960 a year: the core of a small roller on the rim of a wheelchair's front wheel. The roller spins whenever the chair turns, because the front end then swings sideways.

It turns on a fixed, hardened and ground steel pin of 4 mm, and lies between two flat aluminium walls 22 apart. A soft polyurethane tread is moulded over it. The tread is 18 across at the middle, about 16.6 near the ends, and 20.6 long, centred between the walls. It must neither creep along this part nor rub on the walls, and it needs at least 3 mm of rubber under its running surface to stay quiet.

At worst a single roller carries 700 N. Nobody will ever grease it, and mop water reaches it.

It is a plain bearing without grease, in the wet, so I make it of acetal, which runs dry on hardened steel and doesn't rust. The pin does: it is plain bearing steel, 100Cr6, and its rust would wear the bore. It must be changed for a hardened stainless pin of the same size before the wheel is built. At 960 a year it is turned from rod on a bar lathe: drilled, grooved, parted off and faced.

The bore is 4.2 on the 4 mm pin. Over the full length the pressure is 700 / (4 x 21.6) = 8 MPa, which acetal takes at the slow, short turns of a roller.

The length is 21.6, leaving 0.2 at each wall. It stands 0.5 out of the tread at both ends, so acetal and not rubber touches the aluminium. The outside is 10, which leaves 4 of rubber at the middle and 3.3 toward the ends.

A groove in the middle, 4.15 wide and 0.8 deep, fills with polyurethane in the mould and locks the tread lengthwise. Under it, 2.1 of wall remains.

The model, in CadQuery:

```python
"""Roller bush."""

import cadquery as cq

BUSH_D, BUSH_BORE, BUSH_GROOVE = 10, 4.2, (8.4, 4.15)
BAY_W = 22
BUSH_L = BAY_W - 0.4


def bush_form():
    """The groove keys the tread."""
    groove = (
        cq.Workplane("XY")
        .circle(BUSH_D)
        .circle(BUSH_GROOVE[0] / 2)
        .extrude(BUSH_GROOVE[1] / 2, both=True)
    )
    return cq.Workplane("XY").circle(BUSH_D / 2).extrude(BUSH_L / 2, both=True).cut(groove)


bush = bush_form().faces(">Z").workplane().hole(BUSH_BORE)

result = bush
```
